The control head of a truck's tiller needs a base that carries the electronics and closes the housing from below. It is welded to the front of the tiller arm, a steel channel 58 mm wide.

Datum: the arm's centreline, and distance u along it from its pivot.

- Housing: 112 wide, from u = 200 to 440, corners 16 mm in radius, sealed by a gasket round its rim.
- Four housing screws, 3.5 mm, driven from behind: x = ±47, u = 245 and 410.
- Circuit board on four press-in standoffs, 4.2 mm in diameter: x = ±35, u = 215 and 275.
- Throttle sensor: two M3 screws at x = ±34, u = 332.
- Cable seal for a 14 mm hole at x = 0, u = 290, through the arm as well.

When the driver is pressed against the end of the tiller, a safety paddle lands on this part's upper edge. Wet hands, damp docks. 300 a year.

A gasket wants a flat, stiff rim, and the arm wants something that it can be welded to. One sheet of S235, 3.04 mm thick, gives both. It is laser-cut to the housing's outline, 112 x 240 mm with 16 mm corners, so gasket and housing end flush with it.

Only the cable hole lies over the arm. All the others fall outside its 58 mm width, so the housing screws can be driven from behind and the standoffs and M3 screws do not meet the arm.

The standoff holes are reamed to 4.2 mm for a press fit. The sensor's M3 holes are tapped in the sheet, which gives six turns of thread, enough for a light sensor and without nuts. These threads and those of the standoffs run right through the sheet inside the gasket, so their screws are set in medium thread locker, which keeps water out. The housing screws pass through 4 mm clearance holes. The upper edge is left plain but for its chamfers, which leave the paddle a flat 2.34 mm wide to land on, backed by the arm behind it.

The laser leaves the rim sharp, and the driver's hands reach round it, so both its edges are chamfered by 0.35 mm before the plate is welded on. The gasket's seat loses no more than that of its width. Bare S235 rusts on a damp dock, so plate and arm are painted after welding, with the reamed and tapped holes plugged.

The part in FreeCAD (millimetres):

```python
"""Head plate."""

import FreeCAD as App
import Part
from FreeCAD import Vector

T3 = 3.04
EDGE_BREAK = 0.35  # taken off the rim, where the driver's hands meet it
DOWN = Vector(0, 0, -1)
SIDES = (1, -1)
TILLER_L = 440
POD_X = 56
POD_FROM = 200
POD_R = 16
POD_SCREWS = [(s * 47, u) for s in SIDES for u in (POD_FROM + 45, TILLER_L - 30)]
BOARD_U = POD_FROM + 45
BOARD_HOLES = [(a * 35, b * 30) for a in SIDES for b in SIDES]
LEAD_U = BOARD_U + 45
THROTTLE_U = BOARD_U + 75
THROTTLE_SCREW_X = 34


def drilled(d, spots, depth, along=DOWN):
    """Through holes that start at spots."""
    return [Part.makeCylinder(d / 2, depth, p, along) for p in spots]


def on(z, spots):
    return [Vector(x, y, z) for x, y in spots]


LEAD_D = 14
STANDOFFS = [(x, BOARD_U + y) for x, y in BOARD_HOLES]
THROTTLE_FOOT = 12
THROTTLE_SCREWS = [(s * THROTTLE_SCREW_X, THROTTLE_U + THROTTLE_FOOT) for s in SIDES]
HEAD_PLATE_HOLES = drilled(4.2, on(T3, STANDOFFS), T3) + drilled(3, on(T3, THROTTLE_SCREWS), T3)
POD_L = TILLER_L - POD_FROM

plate = Part.makeBox(2 * POD_X, POD_L, T3, Vector(-POD_X, POD_FROM, 0))
corners = [e for e in plate.Edges if e.BoundBox.ZLength > T3 / 2]
plate = plate.makeFillet(POD_R, corners)

rim = [e for e in plate.Edges if e.BoundBox.ZLength < T3 / 2]
plate = plate.makeChamfer(EDGE_BREAK, rim)  # before the holes, so that only the rim is broken

plate = plate.cut(
    HEAD_PLATE_HOLES
    + drilled(4, on(T3, POD_SCREWS), T3)
    + drilled(LEAD_D, [Vector(0, LEAD_U, T3)], T3)
)

result = plate
Part.show(result)
```
